We need 300 gears a year to drive the innermost of three nested shafts in a robot's forearm, at up to 108 N m and 2,200 rpm in grease. Measured rearward from the side face of the ball bearing on that shaft (inner ring 20 mm bore, about 28 mm outside), the shaft ends at 26 mm and has four straight splines, 16 × 20 × 6 mm to DIN 5471, with an M8 thread in its end; a pinion of 34 teeth, module 3, lies from 5 to 27 mm on an axis 120 mm away. Another gear, turning at its own speed, fills the space in front of the bearing's face, and the case wall stands at 38 mm.

A centre distance of 120 mm at module 3 makes 80 teeth in all, so this gear has 46 and measures 144 mm over the tips. The toothed disc is 20 mm wide, from 6 to 26 mm, and lies within the pinion's 22.

In front of it a hub 28 mm across runs on to the bearing. It touches the inner ring alone, and it keeps the disc 6 mm away from the neighbouring gear.

The splines run through disc and hub. Over 26 mm their flanks bear 108 N m / (4 × 9 × 2 × 26 mm³) = 58 MPa at peak. A key would have cut deep into a 20 mm shaft. The rear face is flush with the shaft's end, where a washer keeps the gear on.

The blank is turned from 16MnCr5, broached, hobbed, case-hardened, and ground in the bore and on the tooth flanks, these to ISO 1328 grade 6. At the pitch circle the teeth run at π × 0.138 m × 2,200 / 60 s = 16 m/s, too fast for flanks left as hardening warps them. The disc stays solid: lightening holes would save little on so small a gear.

The model, in FreeCAD:

```python
"""Turn gear. Z runs forward along the shaft; the bearing's side face lies at Z = -262, and the gear's rear face at Z = -288."""

import math
import FreeCAD as App
import Part
from FreeCAD import Vector

LEAD = 0.5  # lead-in chamfer
SPLINE_ROOT = 16
SPLINE_D = 20
SPLINE_WIDE = 6
SPLINE_ROOM = 0.1
Z = Vector(0, 0, 1)


def polar(r, angle):
    return r * math.cos(math.radians(angle)), r * math.sin(math.radians(angle))


def half_section(points):
    """A closed outline (radius, height), ready to be revolved about Z."""
    corners = [Vector(r, 0, z) for r, z in points]
    return Part.Face(Part.makePolygon(corners + corners[:1]))


def spline_ways(start, end):
    """The four ways of a splined hub."""
    length = SPLINE_D + 2 * SPLINE_ROOM
    way = Part.makeBox(length, SPLINE_WIDE, end - start, Vector(-length / 2, -SPLINE_WIDE / 2, start))
    return [way.rotated(Vector(0, 0, 0), Z, angle) for angle in (0, 90)]


def gap_flank(module, teeth, backlash, count):
    """One involute flank of the tooth gap that lies on +X, from the root to just past the tip."""
    pitch = module * teeth / 2
    base, root, tip = pitch * math.cos(math.radians(20)), pitch - 1.25 * module, pitch + 1.1 * module
    involute = lambda r: math.tan(math.acos(base / r)) - math.acos(base / r) if r > base else 0
    half = lambda r: (math.pi * module / 2 + backlash) / (2 * pitch) - involute(pitch) + involute(r)
    foot = max(base, root + 0.2 * module)
    radii = [root] + [foot + (tip - foot) * k / (count - 1) for k in range(count)]
    return [polar(r, math.degrees(half(r))) for r in radii]


def gap_outline(flank):
    """The closed outline of a tooth gap, from the points of its +Y flank."""
    other = [Vector(p.x, -p.y, p.z) for p in flank]
    return Part.Wire([
        Part.makeLine(other[0], flank[0]),
        Part.makeLine(flank[0], flank[1]),
        Part.Arc(flank[1], flank[2], flank[3]).toShape(),
        Part.makeLine(flank[3], other[3]),
        Part.Arc(other[3], other[2], other[1]).toShape(),
        Part.makeLine(other[1], other[0]),
    ])


def tooth_gaps(module, count, start, end, backlash=0.1):
    """Spur teeth of 20 degrees, one of them on +X."""
    flank = [Vector(x, y, start - 0.2) for x, y in gap_flank(module, count, backlash, 3)]
    gap = Part.Face(gap_outline(flank)).extrude(Z * (end - start + 0.4))
    return [gap.rotated(Vector(0, 0, 0), Z, 360 * (k + 0.5) / count) for k in range(count)]


MODULE = 3
WRIST_TEETH = 46


def tip(teeth):
    return MODULE * (teeth + 2)


bore_r = SPLINE_ROOT / 2
gear_r = tip(WRIST_TEETH) / 2
hub_r = 28 / 2

section = half_section([
    (bore_r, -288),
    (gear_r - LEAD, -288),
    (gear_r, -288 + LEAD),
    (gear_r, -268 - LEAD),
    (gear_r - LEAD, -268),
    (hub_r, -268),
    (hub_r, -262 - LEAD),
    (hub_r - LEAD, -262),
    (bore_r, -262),
])
part = section.revolve(Vector(0, 0, 0), Z, 360)
part = part.cut(spline_ways(-288, -262))
part = part.cut(tooth_gaps(MODULE, WRIST_TEETH, -288, -268))

result = part.removeSplitter()
Part.show(result)
```
